Job: join a rubber coolant hose to an aluminium radiator tank for good.

The tank's wall is 3 mm thick with an 8 mm hole, and the flat round it reaches 5.8 mm from the hole's axis on the nearest side. The tank is furnace brazed and aged afterwards. The hose has a 6 mm bore and is 11.5 mm outside. A metal collar, 14.5 mm long, is crimped over it to a bore of 11. The collar's end lip is 0.8 mm thick with a 7.9 mm hole, and must be centred by your part.

Coolant flows at 1.4 l/min, at up to 60 °C and 1.5 bar. Somebody may pull the hose with 100 N from any direction. We make 10,000 a year.

I turn it from 6063 bar in one chucking, so that it can be brazed in with the tank. A 7.9 mm spigot fills the 3 mm wall, and an 11 x 2 mm flange sets the depth and stays on the flat.

Next to the flange a 7.65 mm seat centres the collar's lip. Then come three ridges of 7.6 mm at 3.5 pitch, on a root of 6.6. Their long slopes face the tip, so the hose slides over them easily, and their steep backs resist a pull. All this ends 14 mm from the flange, inside the collar. A square 6.6 mm edge at the tip would be 0.6 mm larger than the hose's bore, which would catch on it and be shaved. So the tip has a 0.4 mm chamfer, down to 5.8 mm, which enters the bore and leaves a 0.4 mm wall at the very end.

The 5 mm bore keeps the coolant at 1.2 m/s and leaves a 0.8 mm wall at the root. With 100 N sideways at the tip, the first root sees 100 x 12.6 / 18.9 = 67 MPa. Aged 6063 carries that; annealed it would yield, so the ageing matters.

The part in CadQuery (millimetres):

```python
"""Barb."""

import cadquery as cq

WALL = 3
BRAZE_GAP = 0.1
BARB_SOCKET = 8
BORE = 5
FLANGE_D, FLANGE_T = 11, 2
BARB_ROOT, BARB_RIDGE, RIDGE_PITCH, RIDGES, BARB_NECK = 6.6, 7.6, 3.5, 3, 3.5  # for hose of 6 bore
RIDGE_BACK, RIDGE_LAND = 0.6, 0.4
TIP_CHAMFER = 0.4  # leads the tip into the hose's bore
BARB_L = BARB_NECK + RIDGES * RIDGE_PITCH
COLLAR_LIP = 0.8
COLLAR_HOLE = 7.9
COLLAR_PLAY = 0.25
BREAK = 0.3


def turned(outline):
    """Revolves an outline of (radius, height) about z."""
    return cq.Workplane("XZ").polyline(outline).close().revolve(360, (0, 0, 0), (0, 1, 0))


def barb_outline(start):
    """The seat for the collar's lip and the ridges that grip the hose, as (radius, height) from the shoulder to the tip."""
    seat = (COLLAR_HOLE - COLLAR_PLAY) / 2
    outline = [(seat, start), (seat, start + COLLAR_LIP), (BARB_ROOT / 2, start + COLLAR_LIP + RIDGE_BACK)]
    for k in range(RIDGES):
        z = start + BARB_NECK + k * RIDGE_PITCH
        outline += [(BARB_ROOT / 2, z), (BARB_RIDGE / 2, z + RIDGE_BACK), (BARB_RIDGE / 2, z + RIDGE_BACK + RIDGE_LAND)]
    return outline + [(BARB_ROOT / 2, start + BARB_L - TIP_CHAMFER), (BARB_ROOT / 2 - TIP_CHAMFER, start + BARB_L)]


spigot = (BARB_SOCKET - BRAZE_GAP) / 2
barb = turned([(BORE / 2, -WALL), (spigot - BREAK, -WALL), (spigot, BREAK - WALL), (spigot, 0), (FLANGE_D / 2, 0), (FLANGE_D / 2, FLANGE_T),
               *barb_outline(FLANGE_T), (BORE / 2, FLANGE_T + BARB_L)])

result = barb
```
